The front length of a drone's spray lance is pulled out for transport. It plugs into a socket and carries a bought nozzle coupling. Distances are in mm behind the socket's mouth.

- Socket bore: 14.1 down to 36, then a taper to 13.05 at 38, and 13.05 on to a floor at 48, with an 8 mm waterway beyond.
- A thumb screw with a 3.5 mm point enters from below at 13.
- A slot underneath, 4.2 wide, runs in to 6.6. The barrel must seat one way round only.
- Front end: male G1/4. The coupling takes 10 mm of thread and a lock nut 6 mm, so that the coupling can be turned level.
- The thread's end stands at least 540 ahead of the mouth; the whole piece fits a 750 bag.
- Water at 1.8 MPa. The coupling weighs 0.17 kg.
- It must seal each time it is plugged in, by hand. 120 a year.

I use drawn 304 tube, 14 mm outside with an 8 mm bore, 660 mm long. Seated, it stands 612 mm out. The 3 mm wall is there for what is cut into it: 1.35 mm remain under the seal's groove and 1.6 mm behind the thread.

The plug end is turned to 13 mm over 12 mm, with a groove for a 10.5 × 1.5 O-ring. The ring passes the screw's hole in the wide bore untouched, and is squeezed only in the narrow bore behind it.

Two flat-floored dimples, 4 mm wide and 1.5 mm deep, lie in line underneath. The one at 13 mm takes the screw's point, which holds the water's thrust of 1.8 × 134 mm² = 240 N. The one at 4 mm takes a welded key that fits the slot, so the screw always finds its dimple.

The front stub is 21 mm long, enough for coupling, nut and a 2.2 mm relief. The ends are turned, and both dimples are milled in one set-up.

CAD program (FreeCAD, mm):

```python
"""Barrel. The lock screw's point in one dimple holds it against the water's thrust; the key is welded into the other.

z runs forward from the plug end, which seats 48 behind the socket's mouth; y is up. LOCK_Z and KEY_Z are counted from the mouth.
"""

import FreeCAD as App
import Part
from FreeCAD import Vector

LEFT = Vector(0, 1, 0)
LEAD_IN = 0.5
BARREL_D = 14
BARREL_LEN = 660
BARREL_WALL = 3
GUIDE_L = 36
PLUG_DEPTH = 48
NOSE_D = 13
LOCK_Z, LOCK_DIMPLE, SEAL_GROOVE = -13, (4, 1.5), (4, 6.2, 10.7)  # groove: from, to, diameter
KEY_Z = -4
G14_D = 13.16
RELIEF_L = 2.2
STUB_L = 21


def spun(points):
    """An outline in radius and z, about the z axis."""
    corners = [Vector(r, 0, z) for r, z in points]
    face = Part.Face(Part.makePolygon(corners + corners[:1]))
    return face.revolve(Vector(0, 0, 0), Vector(0, 0, 1), 360)


def drill(at, along, d, depth):
    return Part.makeCylinder(d / 2, depth + 1, at - along, along)


WATER_R = BARREL_D / 2 - BARREL_WALL
SHOULDER, NOSE_L = BARREL_LEN - STUB_L, PLUG_DEPTH - GUIDE_L
BARREL_NOSE = [(NOSE_D / 2 - LEAD_IN, 0), (NOSE_D / 2, LEAD_IN), (NOSE_D / 2, NOSE_L), (BARREL_D / 2, NOSE_L + 1)]
BARREL_TIP = [(BARREL_D / 2, SHOULDER), (G14_D / 2, SHOULDER), (G14_D / 2, BARREL_LEN - 1), (G14_D / 2 - 1, BARREL_LEN)]
BARREL_RELIEF = (SHOULDER, SHOULDER + RELIEF_L, 11.2)
points = [(WATER_R, 0), *BARREL_NOSE, *BARREL_TIP, (WATER_R, BARREL_LEN)]
grooves = [SEAL_GROOVE, BARREL_RELIEF]

part = spun(points)
for z0, z1, d in grooves:
    part = part.cut(spun([(d / 2, z0), (d, z0), (d, z1), (d / 2, z1)]))
for z in (LOCK_Z, KEY_Z):
    part = part.cut(drill(Vector(0, -BARREL_D / 2, PLUG_DEPTH + z), LEFT, *LOCK_DIMPLE))

result = part.removeSplitter()
Part.show(result)
```
